Each rotor motor of a hexacopter bolts to a flat seat on top of a shallow tray at the arm's end. From the motor's axis, with +x pointing outward, the tray offers M2.5 threads at (±19, ±17) mm, and a collar rises above the seat from x = -26 mm inward. Motors have bases up to 32 mm across, a shaft end that protrudes below, and M3 holes either on a 25 mm circle or as a cross of 19 mm by 16 or 25 mm; their leads must come up from the tray on the inward side. The motor lifts with 13 N outdoors, and 18,000 seats are needed a year.

One plate should take all three hole patterns, so that operators can change motors freely. Four 3.2 mm holes serve the 25 mm circle. Two more, 19 mm apart along x, pair with two slots along y that cover every spacing from 16 to 25 mm.

A 10 mm centre hole clears the shaft end. The leads come up through a 20 x 4 mm slot centred at x = -18, just outside a 32 mm base.

The plate is routed from 1.6 mm phenolic laminate, 41 mm wide and stopping 0.3 mm short of the collar. Taken as a beam between screws 38 mm apart, it bends with 13 x 38 / 4 = 124 N mm. Only 12 mm of width is left beside the centre hole and slots, which gives 24 MPa.

CAD program (CadQuery, mm):

```python
"""Motor plate."""

import cadquery as cq

SHEET = 1.6
M25_CLEAR = 2.7
M3_CLEAR = 3.2
CORNER_R = 1.3
MOTOR_PLATE_RIM = [(24, 8), (22.5, 12), (22.5, 18), (20, 20.5), (7, 20.5), (4.5, 18.8), (-10, 18.8), (-12.5, 20.5), (-20, 20.5), (-23, 17), (-25.7, 11)]
MOTOR_SCREW_AT = (19, 17)  # their heads clear a motor's foot of 46 mm
MOTOR_CENTRE_D, MOTOR_CIRCLE, MOTOR_PATTERN = 10, 25, (19, 16)  # M3 motor feet: 25 mm circle; 16 x 19 and 19 x 25 by two slots
MOTOR_TIE_X, MOTOR_LEAD_X, MOTOR_LEAD_SLOT = 15.5, -18, (20, 4)


def about_x(half):
    return half + [(x, -y) for x, y in reversed(half)]


def outline(points, radius):
    """A polygon with rounded corners."""
    return cq.Sketch().polygon(points + points[:1]).vertices().fillet(radius)


def motor_holes(plate, d):
    """The ways of a motor's four screws, in all three patterns."""
    slot_y = (MOTOR_PATTERN[1] + MOTOR_CIRCLE) / 4
    return (
        plate
        .polarArray(MOTOR_CIRCLE / 2, 45, 360, 4)
        .hole(d)
        .pushPoints([(MOTOR_PATTERN[0] / 2, 0), (-MOTOR_PATTERN[0] / 2, 0)])
        .hole(d)
        .pushPoints([(0, slot_y), (0, -slot_y)])
        .slot2D((MOTOR_CIRCLE - MOTOR_PATTERN[1]) / 2 + d, d, 90)
        .cutThruAll()
    )


plate = (
    cq.Workplane("XY")
    .placeSketch(outline(about_x(MOTOR_PLATE_RIM), CORNER_R))
    .extrude(SHEET)
    .faces(">Z")
    .workplane(origin=(0, 0, SHEET))
    .hole(MOTOR_CENTRE_D)
)
plate = motor_holes(plate, M3_CLEAR)
plate = (
    plate
    .pushPoints([(MOTOR_LEAD_X, 0)])
    .slot2D(*MOTOR_LEAD_SLOT, angle=90)
    .cutThruAll()
    .pushPoints([(MOTOR_TIE_X, 0)])
    .hole(M3_CLEAR)
    .rarray(2 * MOTOR_SCREW_AT[0], 2 * MOTOR_SCREW_AT[1], 2, 2)
    .hole(M25_CLEAR)
)

result = plate
```
